- Carries a microplate nest out through the front of a bench instrument, and over an ultrasonic head inside.
- Datum: the plate's centre; x to the right, y to the rear.
- Saddle, underneath: centre at (-135, 160), 40 wide by 62 mm long. M4 threads at ±14, ±25 from its centre; two 4 mm dowels on its centreline, ±25.
- Nest plate, on top: 150 x 114 mm, centred at (0, 7), M3 screws at (±71, ±20).
- Spring bar, on top: M3 screws at (-66, 72.5) and (56, 72.5).
- A pivot screw's tip comes through the nest plate at (60, 58).
- From below, a cone 19 mm across rises through it, its axis moving ±53 by ±35 mm.
- At another stop a wiper, 116 mm wide and 14 mm from front to back, rises through it too, and wipes the microplate's underside along y.
- The front opening is 202 mm wide.
- At most 8 mm thick, for height: the nest's height is fixed, and a drip tray then passes 1 mm beneath.
- Load: a 100 N hand on the plate's centre. Water drips. 150 a year.

The saddle sits behind and to the left, so the hand's 100 N both bends and twists the wing that reaches it. At the saddle's edge the wing is 60 x 8 mm. Bending gives 100 x 115 / 640 = 18 MPa and twist about 14 MPa, some 30 MPa combined, against 276 MPa yield for 6061-T6.

The part is cut from 8 mm ground plate, because its two faces set the nest's height and level and then need no machining. 6061 withstands the drips.

The body is 190 mm wide, 6 mm clear of the opening on each side. A slanted rear edge carries the load across to the wing. The window is 132 x 96 mm; with the cone at the end of its travel, 3.5 mm stays free at the sides and 1.5 mm in front. The wiper has 8 mm free at each side. All corners are 9 mm. Two holes slip over the saddle's dowels, nest and bar get M3 threads, and a 4.5 mm hole clears the pivot screw's tip.

CAD program (build123d, mm):

```python
"""Source carrier."""

from build123d import *

DOWEL_SLIP = 4.02
SADDLE = (40, 62)
SADDLE_HOLES = (14, 25)
SADDLE_DOWELS = [(0, -SADDLE_HOLES[1]), (0, SADDLE_HOLES[1])]
CARRIER_W = 190
CARRIER_T = 8
SOURCE_X = -135
SOURCE_REACH = 160
INSERT_SCREWS = [(x, y) for x in (-71, 71) for y in (-20, 20)]
BAR_Y = 67
BAR_SCREWS = (-66, 56)
ARM_PIVOT = (60, 58)
SEAT_L = 11
UP = (0, 0, 1)
CLEAR = {3: 3.4, 4: 4.5, 5: 5.5}
CUT = Mode.SUBTRACT


def four(a, b):
    return [(i * a, j * b) for i in (-1, 1) for j in (-1, 1)]


def seats(out, points):
    """Places on a face, with z pointing out of it."""
    return [Plane(p, z_dir=out).location for p in points]


def level(z, points, out=UP):
    return seats(out, [(x, y, z) for x, y in points])


def drill(spots, d, depth):
    with Locations(*spots):
        Cylinder(d / 2, depth, align=(Align.CENTER, Align.CENTER, Align.MAX), mode=CUT)


def slab(size, radius, z, at=(0, 0), plane=Plane.XY, mode=Mode.ADD):
    """A rounded rectangle between two heights over a plane."""
    with BuildSketch(plane.offset(z[0])) as outline:
        with Locations(at):
            RectangleRounded(*size, radius)
    extrude(outline.sketch, z[1] - z[0], mode=mode)


def profile(points, radius, z, plane=Plane.XY):
    with BuildSketch(plane.offset(z[0])) as outline:
        Polygon(*points, align=None)
        if radius:
            fillet(outline.vertices(), radius)
    extrude(outline.sketch, z[1] - z[0], dir=plane.z_dir)


WING_SCREWS = [(SOURCE_X + x, SOURCE_REACH + y) for x, y in four(*SADDLE_HOLES)]
BAR_HOLES = [(x, BAR_Y + SEAT_L / 2) for x in BAR_SCREWS]

half, wing, near, far = CARRIER_W / 2, SOURCE_X - SADDLE[0] / 2, SOURCE_REACH - 30, SOURCE_REACH + 30
with BuildPart() as p:
    profile([(-half, -60), (half, -60), (half, 100), (-40, far), (wing, far), (wing, near), (-half, near)], 9, (0, CARRIER_T))
    slab((132, 96), 9, (0, CARRIER_T), (0, 2), mode=CUT)
    drill(level(CARRIER_T, [(SOURCE_X + x, SOURCE_REACH + y) for x, y in SADDLE_DOWELS]), DOWEL_SLIP, CARRIER_T)
    drill(level(CARRIER_T, WING_SCREWS + [ARM_PIVOT]), CLEAR[4], CARRIER_T)
    drill(level(CARRIER_T, INSERT_SCREWS + BAR_HOLES), 3, CARRIER_T)

result = p.part
```
